At each end of a toy's battery circuit, one plate connects an AA cell to a lead. The same plate serves a plus pole directly and a minus pole through a soldered coil spring. Datum: the mouth of its slot and the slot's back wall, mm.
- The slot is 12.6 wide and 1.1 deep, and narrows by 0.6 degrees a side toward a roof 14.7 above the mouth. The plate is pushed in from the mouth and must stay.
- The cell's axis is 7.3 above the mouth.
- Two lips, with 6.2 between them, end 2.2 from the back wall. A reversed cell rests on them and must not touch the plate.
- The spring is 5 outside, of 0.45 wire, and presses with up to 4.7 N.
- A hole 3.4 x 0.9 in the 1.4 thick roof leads to the wiring side, free up to 18.7.
- Peak current 0.46 A. 400,000 a year, two per toy.

A flat plate with one raised button does both jobs, so I stamp it from 0.4 mm DC01 steel and nickel plate it against corrosion and for solder.

The button is a hollow cone, 1.1 mm high. With the plate that makes 1.5 mm, so it stays 0.7 mm behind the lips: a plus pip reaches it, a flat minus end can't. The cone's base is 4.0 mm across and the spring's inside 4.1, so at a minus pole the same button centres the spring for soldering.

The plate is 11.6 mm wide and slides in easily. Near two thirds of its height a barb on each edge widens it to 12.7 mm, where the slot has narrowed to about 12.4, so each barb bites about 0.15 mm. The top corners are cut off by 0.8 mm to start it in the slot.

A tag 2.8 mm wide passes through the roof, and its 1 mm hole takes the lead above it.

The part in build123d (millimetres):

```python
"""End contact, lying flat: X runs up the slot from the plate's foot, 0.3 above the slot's mouth, and Z out from the slot's back wall."""

from build123d import *

STAND = (Align.CENTER, Align.CENTER, Align.MIN)
FLOOR_Z = 7.5
CELL_Z = 16.8
DOOR_T = 2
LEDGE_Z = FLOOR_Z + DOOR_T
CONTACT_T = 0.4
CONTACT_W = 12.2
CONTACT_H = 13.7
CONTACT_Z = LEDGE_Z + 0.3
CONTACT_BARB = 0.55
BUTTON_D = 1.8
BUTTON_H = 1.1
BUTTON_AT = CELL_Z - CONTACT_Z
TAG_W, TAG_H, TAG_HOLE = 2.8, 4.1, 1
TAG_HOLE_AT = CONTACT_H + TAG_H - TAG_HOLE - 0.1


def contact_edge(buttons):
    """One side of the plate, from its foot to its top, with the barb that bites into the slot."""
    y = max(buttons) + CONTACT_W / 2 - 0.3
    return [(0, y), (9.2, y), (9.2, y + CONTACT_BARB), (9.7, y + CONTACT_BARB), (11.2, y), (CONTACT_H - 0.8, y), (CONTACT_H, y - 0.8)]


buttons = (0,)
tag = True

edge, top = contact_edge(buttons), BUTTON_D / 2
with BuildPart() as plate:
    with BuildSketch():
        Polygon(*edge, *[(x, -y) for x, y in reversed(edge)], align=None)
        if tag:
            with Locations((CONTACT_H, 0)):
                Rectangle(TAG_H, TAG_W, align=(Align.MIN, Align.CENTER))
            with Locations((TAG_HOLE_AT, 0)):
                Circle(TAG_HOLE / 2, mode=Mode.SUBTRACT)
    extrude(amount=CONTACT_T)
    for z, mode in ((CONTACT_T, Mode.ADD), (0, Mode.SUBTRACT)):
        with Locations(*[(BUTTON_AT, y, z) for y in buttons]):
            Cone(top + BUTTON_H, top, BUTTON_H, align=STAND, mode=mode)

result = plate.part
```
